Under a collaborative robot sits a force sensor: a round steel body whose four thin columns flex by microns when someone is touched. This part closes the open sides of that body against hosed water. Heights are from the body's underside.

- The body is 190 mm across up to 14 mm, with four M4 threads at 9.5 mm, every 90°. Above that it is 186 mm across.
- Two foam strips, 9 mm high and 3 mm thick, are stuck round the narrower part from 16 and from 66 mm.
- The plate below ends at 2 mm; the plate above, which moves with the load, begins at 79 mm.
- An M12 panel socket faces the rear at 39.5 mm, in line with one M4 thread.
- The part must carry none of the measured load. A touch of 150 N has to be read.

Anything stiff that joins the sensor's lower and upper ends would carry part of the force and spoil the reading. So the shroud is screwed at its lower edge only, and its upper edge merely presses on foam. It is 73 mm high and stands from 4 to 77 mm, 2 mm clear of both plates.

It is a tube of 1 mm DC01 sheet with a bore of 190.3 mm, which slides over the 190 mm band with 0.15 mm all round. Over the 186 mm part that leaves 2.15 mm for the 3 mm foam, a squeeze of 28 %.

The blank is laser-cut flat with all its holes, rolled, and welded at one seam; a drawn cup would need a press tool. The four screw holes are 5 mm for M4, which allows for error in the rolling. A 12.5 mm hole at the rear takes the socket. DC01 rusts, so the shroud is painted.

The model, in FreeCAD:

```python
"""Shroud. z = 0 is its lower edge, 4 mm above the underside of the sensor's body; the rear is -X."""

import math
import FreeCAD as App
import Part
from FreeCAD import Vector


def polar(r, angle):
    return r * math.cos(math.radians(angle)), r * math.sin(math.radians(angle))


SENSOR_D = 190
WINDOW_Z = 39.5
SHROUD_D, SHROUD_T, SHROUD_Z, SHROUD_H, SHROUD_SCREW_Z = SENSOR_D + 0.3, 1, 4, 73, 9.5
SHROUD_HOLES = [*((a, SHROUD_SCREW_Z - SHROUD_Z, 5) for a in (0, 90, 180, 270)), (180, WINDOW_Z - SHROUD_Z, 12.5)]  # angle, height, diameter; the last takes the socket


def tube(outer, inner, height):
    return Part.makeCylinder(outer / 2, height).cut(Part.makeCylinder(inner / 2, height))


shroud = tube(SHROUD_D + 2 * SHROUD_T, SHROUD_D, SHROUD_H)
for angle, z, d in SHROUD_HOLES:
    start = Vector(*polar(SENSOR_D / 2 - 2, angle), z)
    shroud = shroud.cut(Part.makeCylinder(d / 2, 5, start, Vector(*polar(1, angle), 0)))

result = shroud
Part.show(result)
```
